The cuff of an ankle sensor would press its upper edge into the shin. This part spreads that edge. Heights are above the ankle joint; angles are from the middle of the back.

- The cuff's top edge is at 72 mm. At the front its inner end lies 33.5 to 36.5 mm from the leg's axis.
- The leg's radius is about 33.5 mm at 85 mm high and grows upward.
- Two stiff bars lie on the skin, at 62 degrees to either side. Their ends are 13 mm wide and reach 90 mm high. The part may not lie over them.
- It joins the cuff's top edge.
- The cuff opens at the front, where its ends lap by 20 mm on hook-and-loop tape. The inner end comes round the leg's outer side and stops 10 mm past the middle of the shin, at 164 degrees.
- No load but the cuff's own pressure; skin contact and sweat.
- 10 a year.

The edge only hurts where bone is near, so I cover the front and leave the back free. The band runs from 75 degrees on one side to 75 on the other, which is 210 degrees over the shin. Each bar's end reaches to about 73 degrees, so the band just clears it.

It starts at 72.2 mm, edge to edge with the cuff, and stops at 90 mm, level with the tops of the bars. That makes it about 18 mm high.

One piece across the cuff's opening, sewn to both ends, would hold the cuff shut. So I part the band at 164 degrees, flush with the cuff's inner end. The piece of 121 degrees, 75 mm long at its lower edge, is sewn to the inner end, and the piece of 88 degrees, 54 mm long, to the outer end. The degree between them leaves a gap of 0.6 mm when the cuff is closed. At the top edge a bridge 2 mm high crosses this gap, so that the two are cut as one blank and stay a pair. It is snipped before they are sewn on, or it would hold the cuff shut after all.

The leg widens upward here. I therefore give the band a cone of 4 degrees, with an outside radius of 35.5 mm near its lower edge, so that its top does not dig in. In 1.5 mm fabric it stays thinner than the cuff and bends with the skin. The cone unrolls, and the blank is laser cut flat.

The model, in CadQuery:

```python
"""Ankle band. Padding over the shin in two pieces, sewn along the cuff's upper edge."""

import math
import cadquery as cq

CLOTH = 1.5
ANKLE_BAND, ANKLE_BAND_HEIGHTS = (73, 35.5, 4), (72.2, 90)
ANKLE_BAND_SPANS = (75, 163), (164, 285)  # sewn to the cuff's outer and inner end; parted so that the cuff can open
ANKLE_BAND_BRIDGE = (163, 164), (88, 90)  # span and heights; it keeps the blank in one piece, and is snipped before sewing


def sind(angle):
    return math.sin(math.radians(angle))


def cosd(angle):
    return math.cos(math.radians(angle))


def tand(angle):
    return math.tan(math.radians(angle))


def panel(thick, tier, span, heights):
    """A cloth panel: its outer face is a cone, so that it can be cut flat."""
    z0, r0, slope = tier
    low, high = ((r0 + (z - z0) * tand(slope), z) for z in heights)
    dr, dz = -thick * cosd(slope), thick * sind(slope)  # inward, square to the cone
    return (
        cq.Workplane("XZ")
        .polyline([low, high, (high[0] + dr, high[1] + dz), (low[0] + dr, low[1] + dz)])
        .close()
        .revolve(span[1] - span[0], (0, 0, 0), (0, 1, 0))
        .rotate((0, 0, 0), (0, 0, 1), span[0] - 90)  # azimuths start on -y
    )


outer, inner = (panel(CLOTH, ANKLE_BAND, span, ANKLE_BAND_HEIGHTS) for span in ANKLE_BAND_SPANS)
bridge = panel(CLOTH, ANKLE_BAND, *ANKLE_BAND_BRIDGE)

result = outer.union(bridge, clean=False).union(inner, clean=False)
```
